- Joins the end of a cross tube in a welded floor track to a levelling screw.
- Datum: the screw's axis, and the floor.
- The cross tube is 100 wide and 80 high with 12 mm corners. It ends 45 mm inboard of the axis, its underside 100 above the floor.
- A track beam lies on the tube. Its underside is 180 above the floor and its outer edge 25 inboard of the axis.
- The screw is M16 with a nut on each side (24 across flats). Its 62 mm pad has a floor-anchor hole 22.5 outboard of the axis, to be drilled from above once the track is level.
- Load: 5 kN upward from the screw.
- Indoor workshop; 2,520 a year.

The screw stands 45 mm beyond the tube, so 5 kN bends the bracket with 225 N m. A flat 120 × 8 strip would see 176 MPa. Folded up at both sides into a channel 88 high, the same 8 mm plate sees about 8 MPa lengthwise. Across, the floor between the cheeks sees at most 5,000 × 104 / 4 / 763 = 170 MPa.

It is laser-cut S235 with two bends, which needs no tooling even at 2,520 a year, and it welds straight to the tube. The channel is 104 wide inside, 2 mm clear of the tube on each side, and overlaps it by 50 mm for the welds. The cheeks reach up to the beam's underside and slope away from its outer edge.

A 17.5 mm hole takes the screw. An 11 mm hole lies 22.5 mm outboard, over the pad's anchor hole, so drill and anchor go through the bracket. Its edge is 3 mm clear of the nut's corners.

The part in build123d (millimetres):

```python
"""Foot bracket. The origin is on the screw's axis at the bracket's underside, 92 above the floor; x points outboard, z up."""

import math
from build123d import *

Z = Vector(0, 0, 1)
CUT = Mode.SUBTRACT
CLEAR = {3: 3.4, 4: 4.5, 5: 5.5, 6: 6.6, 8: 9, 10: 11, 12: 13.5, 16: 17.5}  # ISO 273, medium
FOOT_T = 8
FOOT_R = 10
ANCHOR_OUT, ANCHOR_WAY = 22.5, 11  # each foot has one anchor, outboard of its screw; it is drilled and driven through a hole in the bracket
FOOT_SIDE = [(-95, 0), (55, 0), (55, 45), (-25, 88), (-95, 88)]  # cheek of the bracket, from the levelling screw
FOOT_FOLD = [(-56, 88), (-56, 4), (56, 4), (56, 88)]


def outline(points, plane=Plane.XY):
    """A face through corners (x, y) or (x, y, radius)."""
    ends, corner = [], [Vector(p[0], p[1]) for p in points]
    for k, p in enumerate(points):
        here, radius = corner[k], p[2] if len(p) > 2 else 0
        back, on = (corner[k - 1] - here).normalized(), (corner[(k + 1) % len(corner)] - here).normalized()
        if radius:
            half = math.radians(back.get_angle(on)) / 2
            run, rise = radius / math.tan(half), radius / math.sin(half) - radius
            ends.append((here + back * run, here + (back + on).normalized() * rise, here + on * run))
        else:
            ends.append((here,))
    edges = []
    for this, following in zip(ends, ends[1:] + ends[:1]):
        if len(this) == 3:
            edges.append(Edge.make_three_point_arc(*this))
        if (following[0] - this[-1]).length > 1e-6:
            edges.append(Edge.make_line(this[-1], following[0]))
    face = Face(Wire(edges))
    return plane * (face if face.normal_at().Z > 0 else -face)


def folded(path, thickness, radius, plane=Plane.XZ):
    """The section of a folded sheet whose middle runs along the path."""
    corner = [Vector(p) for p in path]
    legs = [(b - a).normalized() for a, b in zip(corner, corner[1:])]
    sides = {1: [], -1: []}
    for here, a, b in zip(corner, legs[:1] + legs, legs + legs[-1:]):
        turn = a.cross(b).Z
        for side, points in sides.items():
            p = here + Z.cross(a + b) * (side * thickness / 2 / (1 + a.dot(b)))
            points.append((p.X, p.Y, 0 if abs(turn) < 1e-9 else radius if turn * side > 0 else radius + thickness))
    return outline(sides[1] + sides[-1][::-1], plane)


def stepped(start, *steps):
    """The profile of a shaft that begins at z = start: each step is (diameter, z of its end)."""
    points = [(0, start)]
    for d, end in steps:
        points += [(d, points[-1][1]), (d, end)]
    return points + [(0, points[-1][1])]


def bore(places, d, depth, above=0, lead=0):
    """Plain holes that go in from faces, with a lead-in where something is fitted."""
    profile = [(0, -depth), (d, -depth), (d, -lead), (d + 2 * lead, 0), (d + 2 * lead, above + 0.1), (0, above + 0.1)] if lead else stepped(-depth, (d, above))
    with Locations(*places):
        add(Solid.revolve(outline([(p[0] / 2, p[1]) for p in profile], Plane.XZ), 360, Axis.Z), mode=CUT)


with BuildPart() as bracket:
    extrude(folded(FOOT_FOLD, FOOT_T, FOOT_R, Plane.YZ), 100, both=True)
    extrude(outline(FOOT_SIDE, Plane.XZ), 100, both=True, mode=Mode.INTERSECT)
    bore([Location()], CLEAR[16], 0, FOOT_T)
    bore([Pos(ANCHOR_OUT, 0)], ANCHOR_WAY, 0, FOOT_T)

result = bracket.part
```
